Welded to the outside of a casting ladle's side plate, this piece fits into the 13 mm gap between that plate and the robot's bearing housing and turns with the ladle, from 45° back to 120° forward, round a 29.6 mm shaft that it must not heat. Taking the shaft's axis as datum, the side plate's top edge is 55 mm below and runs from 126 mm behind to 140 mm in front; a 6 mm gauge hole in the housing, 40 mm behind and 44 mm below, must find its partner here when the ladle is level, and the far side's hub, which carries the ladle's weight, is later reamed in line from this piece. Melt reaches up to 89 mm below the axis, and 200 are needed a year, besides spares.

No weight rests here, so the ear need not touch the shaft. Its hole is 36 mm, which leaves 3.2 mm of air all round and no metal path here for heat into the shaft. The same round hole serves as the pilot when the hub is reamed after welding.

It is 10 mm thick in the 13 mm gap, so cold it turns 3 mm clear of the housing, and the 6 mm gauge hole has 10 mm of guide. Hot, the ladle grows toward the housing from the hub's shoulder, which is 186 mm from this ear's free face: 186 mm × 0.0000185 per °C × 650 °C is 2.2 mm, so 0.8 mm is left while the shaft is still cool. That hole is reamed in a jig before welding.

The foot is 124 mm wide and reaches 100 mm below the axis. That laps the side plate by 45 mm and gives a long weld. Above, the outline narrows to a 40 mm radius round the shaft.

The ear is of 304, like the ladle, so that the two are welded and then pickled as one. The foot dips into the melt, which attacks bare 304: the foundry brushes a boron nitride wash on it for each shift, and the ear wears out with the ladle. A flat shape like this is laser cut and tumbled.

The part in OpenSCAD (millimetres):

```openscad
// Near ear, lying on its welded face. From the shaft's axis, x is forward, y is up, and z is toward the bearing housing.

$fn = 96;

ZERO_D = 6;  // each axis has a reamed hole in both its links; a gauge enters the pair at the axis's zero
EAR_HOLE = 36;  // the near ear clears the shaft, so that its heat stays out of the bearings
EAR_T = 10;
EAR_R = 40;
// corners: x, y, radius
EAR = [
    [-62, -100, 8],
    [62, -100, 8],
    [62, -50, 4],
    [EAR_R, -26, 4],
    [EAR_R, EAR_R, EAR_R],
    [-EAR_R, EAR_R, EAR_R],
    [-EAR_R, -26, 4],
    [-62, -50, 4]
];
ZERO7 = [-40, -44];  // through the near ear into the bearing housing
eps = 0.01;

function xy(p) = [p[0], p[1]];
function unit(v) = v / norm(v);

// The arc that rounds the corner between its two neighbours.
function corner(before, here, after) =
    let (
        r = here[2],
        back = unit(xy(before) - xy(here)),
        on = unit(xy(after) - xy(here)),
        half = acos(back * on) / 2,
        centre = xy(here) + unit(back + on) * r / sin(half),
        start = xy(here) + back * r / tan(half) - centre,
        from = atan2(start[1], start[0]),
        turn = (180 - 2 * half) * sign(cross(on, back)),
        steps = ceil($fn * abs(turn) / 360)
    )
    [for (i = [0 : steps])
        let (a = from + turn * i / steps)
        centre + r * [cos(a), sin(a)]];

// A face inside the corners (x, y, radius).
module sketch(points) {
    n = len(points);
    polygon([
        for (k = [0 : n - 1])
            each corner(points[(k + n - 1) % n], points[k], points[(k + 1) % n])
    ]);
}

module near_ear() {
    difference() {
        linear_extrude(EAR_T) sketch(EAR);
        translate([0, 0, -eps])
            cylinder(d = EAR_HOLE, h = EAR_T + 2 * eps);
        translate([ZERO7[0], ZERO7[1], -eps])
            cylinder(d = ZERO_D, h = EAR_T + 2 * eps);
    }
}

near_ear();
```
